A hydraulic motor turns a drone's rotor, and this part joins the two. Heights are from the middle of the hub, up positive.

**Motor shaft:** 25 mm in diameter, from a shoulder at −53 to its end at −13. It has an 8 × 7 × 32 mm parallel key from −49 to −17, and an M8 thread in its end.

**Hub:** two stacked halves, from −35 to +35, with a 40 mm bore. Six M8 screws come down through them on a 75 mm circle and reach 7.5 mm below the hub.

**Cap:** 54 mm across, with a 32.8 mm pilot 5 mm long. The shaft's M8 screw pulls it down, and it must clamp this part to the shaft's shoulder without touching the hub.

It carries up to 83 N m and 1,210 N upward at 2,540 rpm, outdoors. Build quantity: 48 a year.

The key decides the material. 83 N m at a radius of 12.5 mm is 6.6 kN, on about 67 mm² of key side: 99 MPa, with pulses. 42CrMo4 takes that with margin, even where the wall is thin.

The part is turned. A 39.96 mm spigot runs up through both hub halves and centres them together. It ends at +36, 1 mm above the hub, so the cap bears on the adapter alone. A 33 mm recess in the top takes the cap's pilot and leaves a 3.5 mm wall.

Below the hub is a flange 92 mm across and 10 mm thick, with the six M8 threads. That holds the screws' 7.5 mm of reach. The spigot, the flange's upper face and the bore are cut in one chucking, so that the rotor runs true. The keyway is open at both ends of the bore, so it can be broached. Most edges are broken by 0.5 mm, and the steel is zinc plated against rain.

The model, in CadQuery:

```python
"""Rotor adapter. Keyed on the motor's shaft; its spigot centres both hub halves."""

import math
import cadquery as cq

HUB_Z = 1850
MOTOR_Z = 1705
SHAFT_D, SHAFT_SHOULDER, SHAFT_END = 25, 92, 132
KEY = (8, 7, 32)  # DIN 6885 A
HUB_HALF = 35
HUB_CIRCLE, HUB_BORE = 75, 40  # propeller flange: six M8 on a 75 circle
FLANGE_D, FLANGE_T, EDGE_BREAK = 92, 10, 0.5
ADAPTER_PROUD, ADAPTER_RECESS = 1, 33

SHOULDER_Z = MOTOR_Z + SHAFT_SHOULDER - HUB_Z
SHAFT_END_Z = MOTOR_Z + SHAFT_END - HUB_Z
ADAPTER_TOP = HUB_HALF + ADAPTER_PROUD

ADAPTER_SPIGOT = HUB_BORE - 0.04
ADAPTER_FLOOR = SHAFT_END_Z + 3
KEYWAY_TO = SHAFT_D / 2 + 3.3  # DIN 6885

bore, spigot, under = SHAFT_D / 2, ADAPTER_SPIGOT / 2, -HUB_HALF - FLANGE_T
rims = [(spigot, SHOULDER_Z), (FLANGE_D / 2, under), (FLANGE_D / 2, -HUB_HALF), (ADAPTER_RECESS / 2, ADAPTER_TOP)]

adapter = (
    cq.Workplane("XZ")
    .polyline([
        (bore + 0.5, SHOULDER_Z),
        (spigot, SHOULDER_Z),
        (spigot, under),
        (FLANGE_D / 2, under),
        (FLANGE_D / 2, -HUB_HALF),
        (spigot, -HUB_HALF),
        (spigot, ADAPTER_TOP - 1),
        (spigot - 1, ADAPTER_TOP),
        (ADAPTER_RECESS / 2, ADAPTER_TOP),
        (ADAPTER_RECESS / 2, ADAPTER_FLOOR),
        (bore, ADAPTER_FLOOR),
        (bore, SHOULDER_Z + 0.5),
    ])
    .close()
    .revolve(360, (0, 0, 0), (0, 1, 0))
    .edges("%CIRCLE")
    .filter(lambda e: any(math.dist(rim, (e.radius(), e.Center().z)) < 0.01 for rim in rims))
    .chamfer(EDGE_BREAK)
)

keyway = (
    cq.Workplane("XY", origin=(0, 0, SHOULDER_Z))
    .box(KEYWAY_TO, KEY[0], ADAPTER_FLOOR - SHOULDER_Z, centered=(False, True, False))
)

hub_screws = (
    cq.Workplane("XY", origin=(0, 0, under))
    .polarArray(HUB_CIRCLE / 2, 30, 360, 6)
    .circle(8 / 2)
    .extrude(FLANGE_T)
)

result = adapter.cut(keyway).cut(hub_screws)
```
